- Socket that joins a removable discharge pipe to a flexible duct on a flood pump.
- Datum: pipe axis, on the back of a 7.9 mm steel mounting plate.
- Discharge pipe: 203.2 mm outside; its chamfered end stops 31 mm behind the plate. Two locking claws, 227 mm across, turn in the first 10 mm behind the plate and bear on the plate itself.
- Seal: a standard lip seal, 203.2 × 228.6 × 12.7 mm.
- Duct: rubber, 203 mm bore. Its cuff starts 37 mm behind the plate and needs about 55 mm to grip.
- Plate: four 9 mm holes on a 250 mm circle; M8 × 25 screws come from the front.
- The next socket's axis is 284 mm away.
- A steel beam on the plate's top edge reaches 70 mm behind the plate's front; its underside is 137 mm above the pipe's axis.
- Dirty water at 0.6 bar.
- 120 a year.

A stepped ring of this size would waste most of a solid billet, and it carries no hose pull, since the claws bear on the plate. I sand-cast it in A356, turn the seats and paint it.

From the plate inward, the 228.6 mm bore first gives the claws room to turn and then seats the seal against a shoulder at 27 mm. That leaves about 4.5 mm between claws and seal. The water pushes the seal off that shoulder, toward the claws, with 0.5 kN, and a press fit alone can't be trusted to resist that. So I have the seal's nitrile rim glued into the bore, which stays unpainted there, with a slow-setting, water-resistant adhesive for rubber on metal; over the seal's 12.7 mm width the glue bears only 0.06 MPa. A worn seal must therefore be cut out, and the bore cleaned to bare metal for the next. Behind the shoulder, a 206 mm recess to 32 mm takes the pipe's nose, so the seal's lip runs on the pipe's full diameter.

The tail is 203.2 mm outside with a 190 mm bore, a 6.6 mm wall, and runs to 92 mm, which gives the duct's cuff its 55 mm of grip. The flange is 272 mm across and clears its neighbour by 12 mm, but the beam above by only 1 mm. A sand casting does not hold that, so I turn the flange's rim too.

Four blind M8 threads, 20 mm deep, take the 17 mm of screw that stands out behind the plate. They lie outside the wet bore and need no sealing. At 0.6 bar the whole bore pushes with 2.5 kN, or 0.6 kN a screw.

The model, in FreeCAD:

```python
"""Outlet coupling. The socket for an end pipe, with room for its claws, a seat for the lip seal, and a tail for the duct; z = 0 lies on the outlet plate's back."""

import FreeCAD as App
import Part
from FreeCAD import Vector
from math import cos, radians, sin

OUTLET_BOLTS = 250
PIPE = 203.2
SOCKET_D = 272
SOCKET_BORE = 228.6
SOCKET_DEEP = 32
SOCKET_LONG = 36
SOCKET_THREAD = 20
TAIL_BORE = 190
TAIL_END = 92
SOCKET_SEAT = 27  # the lip seal is glued into the bore against this shoulder, on unpainted metal
SOCKET_RECESS = 206


def ring(d, count, start=0):
    return [(d / 2 * cos(radians(start + 360 * k / count)), d / 2 * sin(radians(start + 360 * k / count))) for k in range(count)]


def half(*corners):
    """The half section, as (radius, height), of a round piece."""
    points = [Vector(r, 0, z) for r, z in corners]
    return Part.Face(Part.makePolygon(points + points[:1]))


def disc(d, z0, z1, at=(0, 0)):
    return Part.makeCylinder(d / 2, z1 - z0, Vector(at[0], at[1], z0))


SOCKET_INSIDE = [(SOCKET_BORE / 2 + 1, 0), (SOCKET_BORE / 2, 1), (SOCKET_BORE / 2, SOCKET_SEAT), (SOCKET_RECESS / 2, SOCKET_SEAT), (SOCKET_RECESS / 2, SOCKET_DEEP), (TAIL_BORE / 2, SOCKET_DEEP)]

section = half(*SOCKET_INSIDE, (TAIL_BORE / 2, TAIL_END), (PIPE / 2 - 1, TAIL_END), (PIPE / 2, TAIL_END - 3), (PIPE / 2, SOCKET_LONG), (SOCKET_D / 2, SOCKET_LONG), (SOCKET_D / 2, 0))
coupling = section.revolve(Vector(0, 0, 0), Vector(0, 0, 1), 360)
coupling = coupling.cut([disc(8, 0, SOCKET_THREAD, at) for at in ring(OUTLET_BOLTS, 4, 45)])

result = coupling
Part.show(result)
```
